Every robot we ship, 1,500 a year, needs a plate that shows its type and ratings on the side of its turret, readable after years of dust, weld spatter and wiping. The turret offers a milled pad, flat over about 126 × 67 mm, with two M6 threads 102 mm apart, each 12 mm from the lower edge and from its end of the pad.

The plate carries no load. It only has to stay flat, stay on and survive wiping, so thin painted steel will do: 1.9 mm S235, laser-cut with its two holes in one go.

I make it 122 by 63 mm, which leaves a margin of about 2 mm inside the pad's flat, so no edge overhangs for a cloth or a cable to catch. The corners are rounded to 8 mm for the same reason.

The two 6.6 mm holes sit 10 mm from the lower edge and the ends, to match the threads. With both screws at the bottom, a band about 48 mm high stays free above their heads for the text. At 1.9 mm the plate is stiff enough that its upper edge lies flat without screws of its own.

Text merely printed on the paint would go with the wiping and the spatter, so the lettering in that band is engraved 0.3 mm deep in the outer face before painting, then filled with white enamel. Five lines, in capitals 5 mm high, give the type, a six-axis parallelogram robot, and its ratings: 120 kg payload, 2,400 mm reach and three-phase 200 V motors. They keep about 3.5 mm from the upper edge and from the screws' heads, and 1.6 mm of steel is left beneath them.

CAD program (build123d, mm):

```python
"""Rating plate, drawn where it sits on the turret: x runs forward from the axis that the turret turns about, y up from the underside of the robot's base.

Its lower edge is therefore at y = 688 and its ends at x = 136 and 258. The outer face, which bears the text, is z = 0."""

import math
from collections import namedtuple
from dataclasses import dataclass, replace
from build123d import *

LEFT = 1
PITCH = {3: 0.5, 4: 0.7, 5: 0.8, 6: 1, 8: 1.25, 10: 1.5, 12: 1.75, 16: 2, 20: 2.5}
TAP_DRILL = {3: 2.5, 4: 3.3, 5: 4.2, 6: 5, 8: 6.8, 10: 8.5, 12: 10.2, 16: 14, 20: 17.5}
CLEARANCE = {3: 3.4, 4: 4.5, 5: 5.5, 6: 6.6, 8: 9, 10: 11, 12: 13.5, 16: 17.5, 20: 24}
COUNTERBORE = {4: 8, 5: 10, 6: 11, 8: 15, 10: 18, 12: 20, 16: 26, 20: 40}
SUNK_HEAD = 2.24  # ISO 10642 head, in thread diameters


def flank(side, out=0, x=0, z=0):
    """A plane that faces right or left, so far out from the middle."""
    return Plane((x, side * out, z), (1, 0, 0), (0, side, 0))


def on_flank(side, spots):
    return [(x, -side * z) for x, z in spots]


def rect(u0, u1, v0, v1, r=0):
    return [(u0, v0, r), (u1, v0, r), (u1, v1, r), (u0, v1, r)]


def outline(corners, plane=Plane.XY):
    """A sketch through corners (u, v), or (u, v, radius) where they are rounded."""
    spots, bends = [Vector(c[0], c[1]) for c in corners], []
    for k, (corner, at) in enumerate(zip(corners, spots)):
        r = corner[2] if len(corner) > 2 else 0
        if not r:
            bends.append([at])
            continue
        back, on = (spots[k - 1] - at).normalized(), (spots[(k + 1) % len(spots)] - at).normalized()
        half = math.acos(back.dot(on)) / 2
        bends.append([at + back * (r / math.tan(half)), at + (back + on).normalized() * (r / math.sin(half) - r), at + on * (r / math.tan(half))])
    edges = []
    for bend, following in zip(bends, bends[1:] + bends[:1]):
        if len(bend) == 3:
            edges.append(Edge.make_three_point_arc(*bend))
        if (following[0] - bend[-1]).length > 1e-6:
            edges.append(Edge.make_line(bend[-1], following[0]))
    return plane * Face(Wire(edges))


def prism(corners, plane, height, mode=Mode.ADD):
    """An outline extruded along its plane's normal."""
    return extrude(outline(corners, plane), amount=abs(height), dir=plane.z_dir * math.copysign(1, height), mode=mode)


Drill = namedtuple("Drill", "plane d depth tap thread flat sink reamed", defaults=(0, 0, False, 0, False))


def moved_to(plane, spot, height=0):
    return Plane(plane.from_local_coords((*spot, height)), plane.x_dir, plane.z_dir)


def tap_holes(plane, spots, size, thread, through=False):
    return [Drill(moved_to(plane, s), TAP_DRILL[size], thread + (4 if through else 2) * PITCH[size], size, thread + 2 * PITCH[size] * through) for s in spots]


@dataclass(frozen=True)
class Bolts:
    """A screwed joint. The plane is its face and looks toward the heads, which sit grip above it, sunk so deep."""
    plane: Plane
    spots: list
    size: int
    length: float
    grip: float
    sunk: float = 0
    countersunk: bool = False

    def on(self, plane):
        return replace(self, plane=plane)

    def heads(self):
        return [moved_to(self.plane, s, self.grip) for s in self.spots]

    def clear(self):
        bores = [Drill(p.offset(self.sunk), COUNTERBORE[self.size], self.sunk, flat=True) for p in self.heads() if self.sunk]
        return bores + [Drill(p, CLEARANCE[self.size], self.grip + 0.2, sink=SUNK_HEAD * self.size * self.countersunk) for p in self.heads()]

    def tapped(self, through=0):
        return tap_holes(self.plane, self.spots, self.size, through or math.ceil(self.length - self.grip + 1.5 * PITCH[self.size]), bool(through))


def drill(holes):
    """Drills, countersinks and taps."""
    def tool(h):
        r, mouth = h.d / 2, (h.tap or h.d) / 2
        profile = [(0, 0), (h.sink / 2, 0), (mouth, mouth - h.sink / 2)] if h.sink else [(0, 0), (mouth, 0)]
        profile += [(mouth, -h.thread), (r, -h.thread)] if h.tap else []
        profile += [(r, -h.depth), (0, -h.depth - (0 if h.flat else r / math.tan(math.radians(59))))]
        return h.plane * Solid.revolve(outline(profile, Plane.XZ), 360, Axis.Z)
    for flat in (True, False):
        if tools := [tool(h) for h in holes if h.flat == flat]:
            add(tools, mode=Mode.SUBTRACT)


CHEEK_OUT = 222
SIDE_PAD_SPOTS = [(35, 823), (35, 871), (20, 606), (-26, 663), (20, 706), (146, 698), (248, 698)]
SIDE_PAD_Y = CHEEK_OUT + 5
RATING_PLATE, RATING_PLATE_T = rect(136, 258, 688, 751, 8), 1.9
RATING_BOLTS = Bolts(flank(LEFT, SIDE_PAD_Y), on_flank(LEFT, SIDE_PAD_SPOTS[-2:]), 6, 10, RATING_PLATE_T)
RATING_TEXT = ("SIX-AXIS", "PARALLELOGRAM ROBOT", "PAYLOAD 120 kg", "REACH 2400 mm", "MOTORS 3 AC 200 V")
TEXT_SIZE, TEXT_PITCH, TEXT_DEPTH = 7, 9, 0.3  # engraved before painting, then filled with white enamel
TEXT_PLANE = Plane((197, 747.5, 0), (-1, 0, 0), (0, 0, -1))  # the outer face as a reader sees it, from the top of the first line

with BuildPart() as plate:
    prism(RATING_PLATE, Plane.XY, RATING_PLATE_T)
    drill(replace(RATING_BOLTS, plane=Plane.XY, spots=SIDE_PAD_SPOTS[-2:]).clear())
    with BuildSketch(TEXT_PLANE):
        for k, line in enumerate(RATING_TEXT):
            with Locations((0, -k * TEXT_PITCH)):
                Text(line, TEXT_SIZE, align=(Align.CENTER, Align.MAX))
    extrude(amount=-TEXT_DEPTH, mode=Mode.SUBTRACT)

result = plate.part
```
